Copper coils in a 200 V class motor must be kept off the earthed steel of the slots they lie in. Each slot is 144 mm long and 16 mm deep, 8.1 mm wide at the top and 12.3 mm at the bottom, with 2 mm corner radii; the top opens to the bore through a 2.2 mm mouth. A separate folded wedge closes the top after winding, and its legs reach 4.5 mm down inside the slot. Coil sides leave the slot at both ends and bend away there. The winding is class F and is varnished and baked. There are 24 slots in a motor, so 96,000 pieces are needed a year.

Every square millimetre of insulation displaces copper, so the wall should be thin and tough. I take 0.3 mm aramid paper, good for about 220 °C, well above class F. It is folded over a mandrel, which needs little tooling.

The section is an open trough that follows the slot's sides and bottom with 0.03 mm left for varnish. The open top lets the wires in. The legs end 0.2 mm below the slot's top, so they cannot stand in the mouth, and they still lap the wedge's legs by 4.3 mm. No straight path is left from copper to steel.

The liner is 150 mm long. The 3 mm beyond each end of the stack keeps the wires off the sheets' sharp edges where they start to bend.

The part in FreeCAD (millimetres):

```python
"""Slot liner, drawn in its place in the motor.

The origin is on the motor's axis at one end face of the stack. X points outward, from the slot's top at 60 to its bottom at 76; Z runs along the slot.
"""

import FreeCAD as App
import Part
from FreeCAD import Vector
from math import cos, radians, tan

LAMINATION_T = 0.5
LAMINATIONS = 288
STACK_L = LAMINATIONS * LAMINATION_T
SLOTS = 24
TOOTH_W = 7.6
SLOT_TOP = 60
SLOT_BOTTOM = 76
SLOT_CORNER = 2
PAPER_T, PAPER_TRIM, LINER_OVERHANG, VARNISH = 0.3, 0.2, 3, 0.03  # liners and wedges, whose legs are trimmed within 0.2


def slope(length, angle):
    return length * tan(radians(angle))


def slot_corners(inset=0.0, top=SLOT_TOP):
    """One side of a slot between parallel teeth, from its top to its bottom."""
    half = 180 / SLOTS
    return [(x, slope(x, half) - (TOOTH_W / 2 + inset) / cos(radians(half))) for x in (top, SLOT_BOTTOM - inset)]


def slot_section(inset, top):
    """The slot's section as a solid of the liner's length, rounded at the slot's bottom."""
    (x0, y0), (x1, y1) = slot_corners(inset, top)
    z = -LINER_OVERHANG
    points = [Vector(x0, -y0, z), Vector(x1, -y1, z), Vector(x1, y1, z), Vector(x0, y0, z)]
    face = Part.Face(Part.makePolygon(points + points[:1]))
    solid = face.extrude(Vector(0, 0, STACK_L + 2 * LINER_OVERHANG))
    corners = [
        e for e in solid.Edges
        if abs(e.CenterOfMass.x - x1) < 0.01 and abs(abs(e.CenterOfMass.y) - y1) < 0.01
    ]
    return solid.makeFillet(SLOT_CORNER - inset, corners)


outer = slot_section(VARNISH, SLOT_TOP + PAPER_TRIM)
inner = slot_section(VARNISH + PAPER_T, SLOT_TOP - 1)

result = outer.cut(inner)
Part.show(result)
```
